- Drives a moulded plastic wheel from a stub axle and lets the wheel nut tighten on metal.
- Distances run outward along the axle from the steering axis.
- Axle: 14.98 mm, with a 4 mm cross pin, 22 mm long, at 56 mm.
- Inboard: a bearing's inner ring, 19.2 mm outside, ends at 46 mm. The standing housing around it ends at 50 mm; its circlip leaves a 23.6 mm opening.
- Wheel: 24 mm hexagon socket, 9 mm deep, ending at a web from 61 to 65 mm with an 18.25 mm hole.
- The nut's washer has a 13 mm bore and presses at 65 mm.
- Loads: 6.8 N m drive torque, 10 kN clamping.
- Wet and dusty outdoors.
- 240 a year.

The clamp force must bypass the plastic, so the hub is one metal sleeve from the bearing at 46 mm to the washer at 65 mm. Its last 4 mm, 18 mm across, passes through the wheel's web. That end face is the smallest, 60 mm², and sees 166 MPa. I take 7075-T6, with about three times that in yield strength.

The 19 mm inboard sleeve reaches through the circlip. The hexagon starts at 51 mm, 1 mm clear of the housing, and is 10 mm long.

The cross pin should carry torque only. Its slots are 4.2 mm wide and leave about 0.8 mm of axial freedom each way, so the nut seats the hub against the bearing. At 6.8 N m each pin end presses with about 370 N, or 26 MPa.

The hub is turned, then its hexagon and slots are milled, and it is anodised.

The part in CadQuery (millimetres):

```python
"""Hex hub. Its sleeve passes through the rim, so the nut tightens on metal."""

import math

import cadquery as cq

WHEEL_HEX = 24
HUB_SEAT, HUB_SPACER, HEX_FROM, HEX_TO, HEX_PIN, WEB_TO = 26, 6, 51, 61, 56, 65  # along the stub axle, from the kingpin
HUB_SLEEVE_D = 18
HUB_FLOAT = 0.75

CLIP_Y = HUB_SEAT + 14 + HUB_SPACER
PIN_SLOT = 4.2


def pin_slot(plane, z, play):
    """Right through a hub on the z axis: a cross pin drives it, and leaves it free along the axis."""
    return (
        cq.Workplane(plane)
        .center(0, z)
        .slot2D(2 * play + PIN_SLOT, PIN_SLOT, 90)
        .extrude(WHEEL_HEX, both=True)
    )


hub = (
    cq.Workplane("XY", origin=(0, 0, CLIP_Y))
    .circle(9.5)
    .extrude(HEX_FROM - CLIP_Y)
    .faces(">Z")
    .workplane()
    .polygon(6, WHEEL_HEX / math.cos(math.radians(30)))
    .extrude(HEX_TO - HEX_FROM)
    .faces(">Z")
    .workplane()
    .circle(HUB_SLEEVE_D / 2)
    .extrude(WEB_TO - HEX_TO)
    .faces(">Z")
    .workplane()
    .hole(2 * 7.52)
)
hub = hub.faces(">Z").edges(cq.selectors.RadiusNthSelector(-1)).chamfer(0.3)
hub = hub.faces("<Z").edges(cq.selectors.RadiusNthSelector(0)).chamfer(0.3)

result = hub.cut(pin_slot("XZ", HEX_PIN, HUB_FLOAT))
```
